The rotor of a 1 kW servo motor turns on this shaft at up to 5000 r/min, with 9.55 N m at peak, 490 N across it at -27.5 and 196 N along it; 20,000 a year. In mm behind the mounting face, the output end is 19 h6 from -55 to -5, with an M5 thread and a 6 x 6 x 42 key 3 from the tip, and an optional seal runs on 24 mm between -2.5 and 3.5. Bearings of 25 mm bore and 17 mm bore sit at 8 to 23 and 114 to 126, the rear one held by a standard circlip; a laminated core with end rings, bores 25.96 and 25.94, is pressed on from 28 to 96, and an encoder hub is drawn by an M3 screw on to a 1:10 taper, 10 mm across at 129 and ending at 137.

A 30 mm collar between 23 and 28 stops the front bearing on one side and the core on the other. Behind it every diameter falls (26, 22, 17, then the taper), so core, end rings, rear bearing and hub slide on from the rear up to their seats; the front bearing comes from the front.

C45 is strong enough: the belt bends the 19 mm step with 490 x 22.5 N mm, or 16 MPa, and a 1 mm radius eases that corner.

The blank is turned, a straight knurl is rolled under the core, and the keyway is milled 3.5 mm deep. Journals, seal land, output end and taper are then ground in one set-up, so the encoder runs true with the bearings. The 24 mm land is plunge-ground, because the fine spiral that turning leaves would pump oil past the seal's lip. Reliefs 0.3 mm deep at the bearing shoulders let the wheel run out. The journals are 0.01 mm over the bearing bores for a light press. Both threaded ends have 60° centres for grinding and assembly.

The part in FreeCAD (millimetres):

```python
"""Shaft."""

import math
import FreeCAD as App
import Part
from FreeCAD import Vector

SHAFT_D, SHAFT_OUT, SHAFT_STEP = 18.994, 55, 5  # 19 h6
KEY_W, KEY_L, KEY_DEPTH, KEY_START = 6, 42, 3.5, 3  # DIN 6885 A
KEYWAY = (KEY_L + 0.2, KEY_W - 0.03)  # P9
LAND_D = 24
FRONT_BEARING, FRONT_BEARING_AT = (25, 52, 15), 8  # 6205, pressed on the shaft; its outer ring slides in the housing, against a spring washer
REAR_BEARING, REAR_BEARING_AT = (17, 40, 12), 114  # 6203, clamped
COLLAR_D, ROTOR_SEAT_D, NECK_D = 30, 26, 22
CLIP_GROOVE_D, CLIP_GROOVE_W = 16.2, 1.1  # DIN 471
STUB_D, STUB_AT, SHAFT_END_AT, STUB_TAPER = 10, 129, 137, 1 / 10  # ground with the journals; the disc hub is drawn on to it without play
PRESS = 0.01
STACK_AT, STACK_L = 32, 60
RING_T = 4
PITCH = {2.5: 0.45, 3: 0.5, 4: 0.7, 5: 0.8}
TIP_TAP, STUB_TAP = (5, 12, 15), (3, 8, 10)


def half_section(points):
    """The half section (r, z) of a round piece, through (r, z) or (r, z, radius of a square corner); the last point is sharp."""
    corners = [Vector(p[0], 0, p[1]) for p in points]
    edges = []
    start = corners[-1]
    for i, p in enumerate(points):
        corner = corners[i]
        if len(p) == 3:
            radius = p[2]
            before = corner + (corners[i - 1] - corner).normalize() * radius
            after = corner + (corners[i + 1] - corner).normalize() * radius
            centre = before + after - corner
            middle = centre + (corner - centre).normalize() * radius
            edges.append(Part.LineSegment(start, before).toShape())
            edges.append(Part.Arc(before, middle, after).toShape())
            start = after
        else:
            edges.append(Part.LineSegment(start, corner).toShape())
            start = corner
    return Part.Face(Part.Wire(edges))


def turned(points):
    """The round piece with this half section."""
    return half_section(points).revolve(Vector(0, 0, 0), Vector(0, 0, 1), 360)


def drill_point(d):
    return d / 2 * math.tan(math.radians(20))


def tapped_hole(d, tapped, drilled):
    """A blind thread with its chamfered mouth on z = 0, running to -z."""
    core = d - PITCH[d]
    return turned([(0, 0), (d / 2 + 0.2, 0), (d / 2, -0.2), (d / 2, -tapped), (core / 2, -tapped), (core / 2, -drilled), (0, -drilled - drill_point(core))])


def facing_front(z):
    """A face at z that looks toward the shaft end, as a place for what is cut or screwed into it."""
    return App.Placement(Vector(0, 0, z), App.Rotation(Vector(1, 0, 0), 180))


FRONT_BOSS_AT = FRONT_BEARING_AT + FRONT_BEARING[2]


def stub(z):
    """The point (r, z) of the encoder's taper."""
    return (STUB_D - STUB_TAPER * (z - STUB_AT)) / 2, z


FRONT_JOURNAL_D, REAR_JOURNAL_D = FRONT_BEARING[0] + PRESS, REAR_BEARING[0] + PRESS
RING_AT, NECK_AT, CLIP_AT = STACK_AT - RING_T, STACK_AT + STACK_L + RING_T + 1, REAR_BEARING_AT + REAR_BEARING[2]
KEY_AT = -SHAFT_OUT + KEY_START + KEY_L / 2
SHAFT_FRONT = [(SHAFT_D / 2 - 0.5, -SHAFT_OUT), (SHAFT_D / 2, 0.5 - SHAFT_OUT), (SHAFT_D / 2, -SHAFT_STEP, 1), (LAND_D / 2 - 0.6, -SHAFT_STEP), (LAND_D / 2, 1 - SHAFT_STEP), (LAND_D / 2, FRONT_BEARING_AT - 1.2),
               (FRONT_JOURNAL_D / 2, FRONT_BEARING_AT), (FRONT_JOURNAL_D / 2, FRONT_BOSS_AT), (COLLAR_D / 2 - 0.3, FRONT_BOSS_AT), (COLLAR_D / 2, FRONT_BOSS_AT + 0.3)]
SHAFT_REAR = [(stub(SHAFT_END_AT)[0] - 0.5, SHAFT_END_AT), stub(SHAFT_END_AT - 0.5), stub(STUB_AT), (REAR_JOURNAL_D / 2 - 0.4, STUB_AT), (REAR_JOURNAL_D / 2, STUB_AT - 0.7), (REAR_JOURNAL_D / 2, REAR_BEARING_AT),
              (NECK_D / 2 - 0.3, REAR_BEARING_AT), (NECK_D / 2, REAR_BEARING_AT - 0.3), (NECK_D / 2, NECK_AT + 1, 0.8), (ROTOR_SEAT_D / 2 - 0.4, NECK_AT + 1), (ROTOR_SEAT_D / 2, NECK_AT), (ROTOR_SEAT_D / 2, RING_AT, 0.4), (COLLAR_D / 2, RING_AT)]
RELIEF_W, RELIEF = 2, 0.3
SHAFT_GROOVES = [(FRONT_JOURNAL_D - 2 * RELIEF, FRONT_BOSS_AT - RELIEF_W, RELIEF_W), (REAR_JOURNAL_D - 2 * RELIEF, REAR_BEARING_AT, RELIEF_W), (CLIP_GROOVE_D, CLIP_AT, CLIP_GROOVE_W), (STUB_D - 2 * RELIEF, STUB_AT, CLIP_GROOVE_W)]  # diameter, from, width
TIP_CENTRE_D, STUB_CENTRE_D = 8.1, 5.3  # DIN 332 D

shaft = turned([(0, -SHAFT_OUT), *SHAFT_FRONT, *SHAFT_REAR[::-1], (0, SHAFT_END_AT)])  # a straight knurl runs under the core and the balance rings
for d, start, width in SHAFT_GROOVES:
    shaft = shaft.cut(turned([(d / 2, start), (d / 2 + 1, start), (d / 2 + 1, start + width), (d / 2, start + width)]))
for end, tap, centre in ((facing_front(-SHAFT_OUT), TIP_TAP, TIP_CENTRE_D), (App.Placement(Vector(0, 0, SHAFT_END_AT), App.Rotation()), STUB_TAP, STUB_CENTRE_D)):
    depth = centre / 2 / math.tan(math.radians(30))
    cone = Part.makeCone(0, centre / 2, depth, Vector(0, 0, -depth))
    for tool in (tapped_hole(*tap), cone):
        shaft = shaft.cut(tool.transformed(end.toMatrix()))

# keyway
x, r = SHAFT_D / 2 - KEY_DEPTH, KEYWAY[1] / 2
low, high = KEY_AT - KEYWAY[0] / 2 + r, KEY_AT + KEYWAY[0] / 2 - r
slot = Part.Wire([
    Part.LineSegment(Vector(x, r, low), Vector(x, r, high)).toShape(),
    Part.Arc(Vector(x, r, high), Vector(x, 0, high + r), Vector(x, -r, high)).toShape(),
    Part.LineSegment(Vector(x, -r, high), Vector(x, -r, low)).toShape(),
    Part.Arc(Vector(x, -r, low), Vector(x, 0, low - r), Vector(x, r, low)).toShape(),
])
shaft = shaft.cut(Part.Face(slot).extrude(Vector(KEY_W, 0, 0)))

result = shaft.removeSplitter()
Part.show(result)
```
